A toothed belt runs in a pocket on the right side of a welding robot's forearm. This cover closes the pocket against spatter, dust and splashes, and comes off for belt changes.

Positions are (x forward, z up) in mm.

- Rim of the pocket: flat, 4.5 mm wide. Its outer edge is a tangent line round circles (x, z, radius): (640, 0, 59), (352, −90, 197), (312, 62, 44), (284, −4, 16), (300, −2, 18), and hollow round (378, −81, 90).
- M4 threads, 9 mm deep, at (292, −13.4), (380, 15.6), (483, −10), (585, −39), (690.5, −14), (612, 58), (512, 75.4), (410, 93), (300, 97.5).
- Gasket: 1.2 mm thick when squeezed.
- Belt drive: stands up to 13.7 mm out from the rim.
- Knocks from workpieces.
- 1,200 a year.

Hot spatter rules out a thin plastic lid, and the curved, dished shape suits casting. At 1,200 a year a metal die pays, so I choose gravity die casting in A356, with 3° of draft on the walls and 2.5° on the bosses.

The cover is a shallow dish with 3.5 mm walls. It stands 20 mm out from the forearm with its gasket, so its inside is 16.5 mm out and clears the belt drive by 2.8 mm. A 9 mm radius round the outer edge lets workpieces and cables slide off.

Each of the nine screws has a boss that reaches down to the rim, where it is about 15 mm across. The heads sink into 8 mm counterbores with 5 mm of metal under them, so short M4 × 12 screws do: 12 − 5 − 1.2 leaves 5.8 mm in the thread. After casting, the rim and bosses are faced, to press the gasket evenly, and the holes are drilled.

The model, in build123d:

```python
"""Right cheek cover, drawn in its place on the forearm: the rim of the pocket lies at y = -76, and the cover stands out from it toward -y."""

import functools
import math
from collections import namedtuple
from build123d import *

FOREARM_LENGTH = 640
Land = namedtuple("Land", "side level outline height", defaults=(7,))
Holes = namedtuple("Holes", "side level spots d depth kind sink fine", defaults=("clear", None, None))  # sink: (diameter, depth) of a counterbore; fine: a fine pitch
ADD = Mode.ADD
CUT = Mode.SUBTRACT
ORIGIN = (0, 0)
PITCH = {3: 0.5, 4: 0.7, 5: 0.8, 6: 1, 8: 1.25, 10: 1.5, 12: 1.75, 14: 2, 16: 2}
CLEAR = {3: 3.4, 4: 4.5, 5: 5.5, 6: 6.6, 8: 9, 10: 11, 14: 15}
GASKET = 1.2


def polar(radius, angle, about=ORIGIN):
    return about[0] + radius * math.cos(math.radians(angle)), about[1] + radius * math.sin(math.radians(angle))


def point(side, level, at=ORIGIN):
    u, v = at
    return Vector({"X": (level, u, v), "Y": (u, level, v), "Z": (u, v, level)}[side[-1]])


def sense(side):
    return -1 if side[0] == "-" else 1


def way(side):
    return point(side, sense(side))


def plane(side, level):
    """The plane at that level whose own x and y are the two numbers of a place."""
    along, across = point(side, 0, (1, 0)), point(side, 0, (0, 1))
    return Plane(point(side, level), x_dir=along, z_dir=along.cross(across))


def circle(diameter, at=ORIGIN):
    return [(*at, diameter / 2)]


def rounded(*corners):
    """The outline of a polygon whose corners (u, v, radius) are rounded."""
    circles = []
    for before, (u, v, radius), after in zip(corners[-1:] + corners[:-1], corners, corners[1:] + corners[:1]):
        a, b = (Vector(p[0] - u, p[1] - v).normalized() for p in (before, after))
        centre = Vector(u, v) + (a + b).normalized() * radius / math.sin(math.radians(a.get_angle(b)) / 2)
        circles.append((centre.X, centre.Y, math.copysign(radius, b.cross(a).Z)))
    return circles


def oblong(u0, u1, v0, v1, radius):
    return rounded((u0, v0, radius), (u1, v0, radius), (u1, v1, radius), (u0, v1, radius))


def inset(outline, by):
    return [(u, v, r - by) for u, v, r in outline]


def bends(outline):
    """For each circle of an outline: where the string meets it, the middle of its arc, and where it leaves."""
    pairs = zip(outline, outline[1:] + outline[:1])
    normals = [math.degrees(math.atan2(b[1] - a[1], b[0] - a[0]) - math.acos((a[2] - b[2]) / math.dist(a[:2], b[:2]))) for a, b in pairs]
    arcs = []
    for (u, v, r), first, last in zip(outline, normals[-1:] + normals[:-1], normals):
        sweep = (last - first) % 360 - 360 * (r < 0)
        arcs.append([polar(r, first + sweep * share, (u, v)) for share in (0, 0.5, 1)])
    return arcs


def sketch(outline):
    if len(outline) == 1:
        return Face(Wire.make_circle(outline[0][2], Plane(outline[0][:2])))
    arcs = bends(outline)
    return Face(Wire([edge for arc, onward in zip(arcs, arcs[1:] + arcs[:1]) for edge in (Edge.make_three_point_arc(*arc), Edge.make_line(arc[2], onward[0]))]))


def prism(axis, outline, start, end, mode=ADD, draft=0):
    """Extrudes an outline from one level to another; with draft it narrows on the way."""
    face = plane(axis, start) * sketch(outline)
    onward = point(axis, end - start)
    return extrude(face if face.normal_at().dot(onward) > 0 else -face, onward.length, taper=draft, mode=mode)


def chamfered(profile):
    """The corners (diameter, level) of a turned section; a third number breaks that corner by so much."""
    corners = []
    for before, here, after in zip(profile[-1:] + profile[:-1], profile, profile[1:] + profile[:1]):
        if len(here) == 2:
            corners.append(here)
            continue
        for other in (before, after):
            share = here[2] / math.hypot((other[0] - here[0]) / 2, other[1] - here[1])
            corners.append((here[0] + share * (other[0] - here[0]), here[1] + share * (other[1] - here[1])))
    return corners


def turned(side, profile, at=ORIGIN, mode=ADD):
    """Revolves a section of corners (diameter, level) about an axis."""
    section = Face(Wire.make_polygon([point(side, level, (at[0], at[1] - d / 2)) for d, level in chamfered(profile)]))
    return revolve(section, Axis(point(side, 0, at), way(side)), mode=mode)


def face_off(*lands):
    for land in lands:
        prism(land.side, land.outline, land.level, land.level + sense(land.side) * land.height, CUT)


def pitch_of(holes):
    return holes.fine or PITCH.get(holes.d, 0)


def tap_drill(holes):
    """Diameter and depth of the core hole of a blind thread."""
    return round(holes.d - pitch_of(holes), 2), holes.depth + math.ceil(2.5 * pitch_of(holes))


def drill(*patterns, frame=Location()):
    for holes in patterns:
        steps = ([holes.sink] if holes.sink else []) + [(holes.d, holes.depth)] + ([tap_drill(holes)] if holes.kind == "tap" else [(holes.d - 0.2, holes.depth + 1)] * (holes.kind == "ream"))
        section, top = [(0, 0)], 0
        for d, depth in steps:
            section += [(d, top), (d, depth)]
            top = depth
        if holes.kind == "countersunk":
            section = [(0, 0), (holes.sink[0], 0), (holes.d, holes.sink[1]), (holes.d, top)]
        section = [(d, holes.level - sense(holes.side) * depth) for d, depth in section + [(0, top)]]
        add([frame * turned(holes.side, section, at, Mode.PRIVATE) for at in holes.spots], mode=CUT)


def edges_at(part, axis, level):
    return [edge for edge in part.edges() if all(abs(edge.position_at(t).dot(way(axis)) - level) < 1e-3 for t in (0, 0.3, 0.7))]


BARREL_REAR = 85
BARREL_D = 172
MOTOR_4_AT = (124, 0)
POD_CORNERS = [(MOTOR_4_AT[0] + 18, z, 20) for z in (-32, 32)]
BACK_OUTLINE = [(0, 0, BARREL_D / 2), *POD_CORNERS, (0, 0, BARREL_D / 2), (-51, 25, 30), (-51, -25, 30)]
BELT_COVER_TAPS = Holes("-X", BARREL_REAR, [polar(79.5, angle) for angle in (85, 140, 220, 275)] + [(150, -40), (150, 40)], 4, 10, "tap")
COVER_WALL, COVER_SEAT = 4, 8
Cover = namedtuple("Cover", "side level depth outline edge wall spots screw seat")


def cover_face(cover):
    return Land(("+" if sense(cover.side) < 0 else "-") + cover.side[-1], cover.level, oblong(-200, 800, -200, 200, 40))


def cover_holes(cover):
    return Holes(cover.side, cover.level + sense(cover.side) * cover.depth, cover.spots, CLEAR[cover.screw], cover.depth, "clear", (2 * cover.screw, cover.depth - cover.seat))


@functools.cache
def cover_casting(name):
    """A dished cover with a boss under each screw."""
    side, level, depth, outline, edge, wall, spots, screw, _ = COVERS[name]
    rim, top = level - sense(side) * 2, level + sense(side) * depth
    with BuildPart() as room:
        prism(side, inset(outline, wall), rim, top - sense(side) * wall, draft=3)
        fillet(edges_at(room, side[-1], top - sense(side) * wall), edge - wall)
        for at in spots:
            prism(side, circle(2 * screw + 2 * wall + 2, at), top, rim, CUT, 2.5)
    with BuildPart() as casting:
        prism(side, outline, rim, top, draft=3)
        fillet(edges_at(casting, side[-1], top), edge)
        add(room.part, mode=CUT)
    return casting.part


BELT_COVER_DEPTH = 26
WRIST_AT = (FOREARM_LENGTH, 0)
CHEEK_RIGHT = -76
CHEEK_LEFT = 88
CHEEK_OUTLINE = [(*WRIST_AT, 59), (352, -90, 197), (312, 62, 44), (284, -4, 16), (300, -2, 18), (378, -81, -90)]
CHEEK_SCREWS = [(292, -13.4), (380, 15.6), (483, -10), (585, -39), (690.5, -14), (612, 58), (512, 75.4), (410, 93), (300, 97.5)]
COVERS = {
    "belt": Cover("-X", BARREL_REAR - GASKET, BELT_COVER_DEPTH - GASKET, BACK_OUTLINE, 12, COVER_WALL, BELT_COVER_TAPS.spots, 4, COVER_SEAT),
    "right": Cover("-Y", CHEEK_RIGHT - GASKET, 20 - GASKET, CHEEK_OUTLINE, 9, 3.5, CHEEK_SCREWS, 4, 5),
    "left": Cover("+Y", CHEEK_LEFT + GASKET, 20 - GASKET, CHEEK_OUTLINE, 9, 3.5, CHEEK_SCREWS, 4, 5),
}
name = "right"

with BuildPart() as piece:
    add(cover_casting(name))
    face_off(cover_face(COVERS[name]))
    drill(cover_holes(COVERS[name]))

result = piece.part
```
